On the cross axle of a massage carriage, this piece keeps the roller cradle from sliding sideways. The axle is a hexagon bar, 12 mm across flats and 13.9 mm across corners. From the cradle's outer face to the end of a plastic journal on the same bar there are 128.8 mm, and the stack needs about 0.2 mm of play. The journal's end face is just under 20 mm across. The piece is threaded onto the bar from outside, through a bush of 20 mm bore. It turns with the bar, and takes at most 120 N endwise. It sits in a dry, dusty space behind the upholstery. 1,500 a year.

The bore has to pass the bar's 13.9 mm corners, and the outside has to pass a 20 mm bush. A stock tube of 17 x 1.5 in S235 has a 14 mm bore and fits between the two, with 1.5 mm of room all round in the bush. A tube that just clears the corners also stays centred on them, so it can't rattle much.

It is sawn to 128.6 mm, which leaves the 0.2 mm of play. Its end ring of 73 mm² lies within the journal's face; 120 N makes less than 2 MPa there, harmless for plastic.

Sawing leaves burrs that could catch on the bar or cut into the journal, so the pieces are tumbled before zinc plating. Nothing needs to be turned.

CAD program (FreeCAD, mm):

```python
"""Long spacer."""

import FreeCAD as App
import Part
from FreeCAD import Vector

RAIL_CHANNEL = 15
RACK_W = 8
RAIL_PLAY = 1.2
SPACER_D = 17
SPACER_WALL = 1.5
PLATE_X = 195
PINION_X = PLATE_X - RAIL_CHANNEL - RAIL_PLAY - RACK_W
HUB_L = 13
CHEEK_X = 24
CHEEK_T = 5


def make_ring(bore, outside, length):
    ring = Part.makeCylinder(outside / 2, length)
    return ring.cut(Part.makeCylinder(bore / 2, length))


SLEEVE_X, CHEEK_OUT, STACK_PLAY = PINION_X - HUB_L, CHEEK_X + CHEEK_T, 0.2  # the journal's end and the cradle's outer face, both from the middle of the axle, and the play between them
length = SLEEVE_X - CHEEK_OUT - STACK_PLAY
d = SPACER_D

result = make_ring(d - 2 * SPACER_WALL, d, length)
Part.show(result)
```
